Joins a push stem to a door axle and closes the moving end of a vacuum bellows. Datum: the bellows' weld plane; below is air, above vacuum.
- Stem: 20 mm, pressed in up to +4.5 mm, with a 6 x 26 spring pin across at -7 mm. The guide below ends at -22 mm.
- Bellows: 45 mm outside, 30 mm inside.
- Shield sleeve: 46 mm bore from +0.5 to +7 mm, then a roof with a 36.4 mm hole up to +12.5 mm.
- Axle: 18 mm square, on a 6 x 32 pin at +23 mm, tilting 3° each way about the pin.
- Two lock screws, 14 mm either side of the pin, press on a hardened pad 17.7 mm wide and 5.5 mm thick, its top at +13 mm.
- Load: 5.0 kN thrust at 10 bar; at 6.5 bar, 15.6 kN on one screw if the door jams at one end.
- 400 a year.

It is welded to the bellows, so it is 316 stainless, turned, milled, drilled and passivated.

A 28 mm hub hangs 20 mm down inside the bellows and ends 2 mm above the guide. It holds the pressed stem, and its cross pin lies on the air side, so the pin hole pierces no vacuum wall. A 45 mm lip takes the weld. The 45.95 mm plate above it centres the sleeve, whose roof rests on top.

Above that, a 36 mm neck carries two fingers, 6.9 mm thick, with an 18.2 mm slot for the axle. One finger is 16 mm wide and the other runs out to the neck's round on both sides. The pad lies in the foot of the slot, shut in by fingers and sleeve. Under its seat, 3 mm of metal remains above the stem's socket. That is the vacuum wall.

The weak point is this seat. 316 is soft, and although the pad spreads the load, a 15.6 kN jam can mark it.

CAD program (CadQuery, mm):

```python
"""Fork.

z = 0 is the hub's lower end, 20 mm below the bellows' weld plane.
Sizes named _Z are heights in the whole actuator, where that plane is at 248.
"""

import cadquery as cq

PLAY = 0.05  # off the plate that centres the sleeve, and added to the axle pin's hole
LEAD = 0.5  # lead-in and edge break
STEM_D = 20
HUB_Z = 228
STEM_TOP_Z = 252.5
STEM_PIN_D = 6
STEM_PIN_Z = 241
BELLOWS_D = 45
PLATE_Z = 248
UPPER_Z = 211
UPPER_H = 49.5
ROOF_T = 5.5
PLATE_D = 46
FORK_D, FORK_W, FORK_PLAY, FORK_FLOOR_Z, FORK_TOP_Z = 36, 32, 0.1, 261, 280
FINGER_W, FINGER_TOP_Z = 16, 279  # the narrow finger
PLATE_TOP_Z = UPPER_Z + UPPER_H - ROOF_T
HUB_D, PLATE_LIP = 28, 2
PIVOT_Z = 271
PIVOT_D = 6
LOCK_PAD_T = 5.5
LOCK_PAD_Z = FORK_FLOOR_Z - LOCK_PAD_T
AXLE_W = 18

plate, plate_top, floor, top = (z - HUB_Z for z in (PLATE_Z, PLATE_TOP_Z, FORK_FLOOR_Z, FORK_TOP_Z))
body = (
    cq.Workplane("XY")
    .circle(HUB_D / 2)
    .extrude(plate)
    .faces(">Z")
    .workplane()
    .circle(BELLOWS_D / 2)
    .extrude(PLATE_LIP)  # weld lip
    .faces(">Z")
    .workplane()
    .circle((PLATE_D - PLAY) / 2)
    .extrude(plate_top - plate - PLATE_LIP)
    .faces(">Z")
    .edges()
    .chamfer(LEAD)
    .faces(">Z")
    .workplane()
    .circle(FORK_D / 2)
    .extrude(floor - plate_top)
    .faces("<Z")
    .workplane()
    .circle(STEM_D / 2)
    .cutBlind(-(STEM_TOP_Z - HUB_Z))
    .faces("<Z")
    .edges()
    .chamfer(LEAD)
)

# the two fingers
finger_t = (FORK_W - AXLE_W) / 2 - FORK_PLAY
finger_x = (FORK_W - finger_t) / 2
wide = (
    cq.Workplane("XY", origin=(0, 0, floor))
    .circle(FORK_D / 2)
    .extrude(top - floor)
    .intersect(
        cq.Workplane("XY", origin=(-finger_x, 0, floor)).rect(finger_t, FORK_D).extrude(top - floor)
    )
)
narrow = (
    cq.Workplane("XY", origin=(finger_x, 0, floor))
    .rect(finger_t, FINGER_W)
    .extrude(FINGER_TOP_Z - FORK_FLOOR_Z)
)

# seat for the lock pad
seat = (
    cq.Workplane("XY", origin=(0, 0, LOCK_PAD_Z - HUB_Z))
    .rect(AXLE_W + 2 * FORK_PLAY, PLATE_D)
    .extrude(LOCK_PAD_T)
)

body = body.cut(seat).union(wide).union(narrow)

for d, z in ((PIVOT_D + PLAY, PIVOT_Z), (STEM_PIN_D, STEM_PIN_Z)):
    body = body.cut(
        cq.Workplane("YZ", origin=(0, 0, z - HUB_Z)).circle(d / 2).extrude(PLATE_D, both=True)
    )

result = body
```
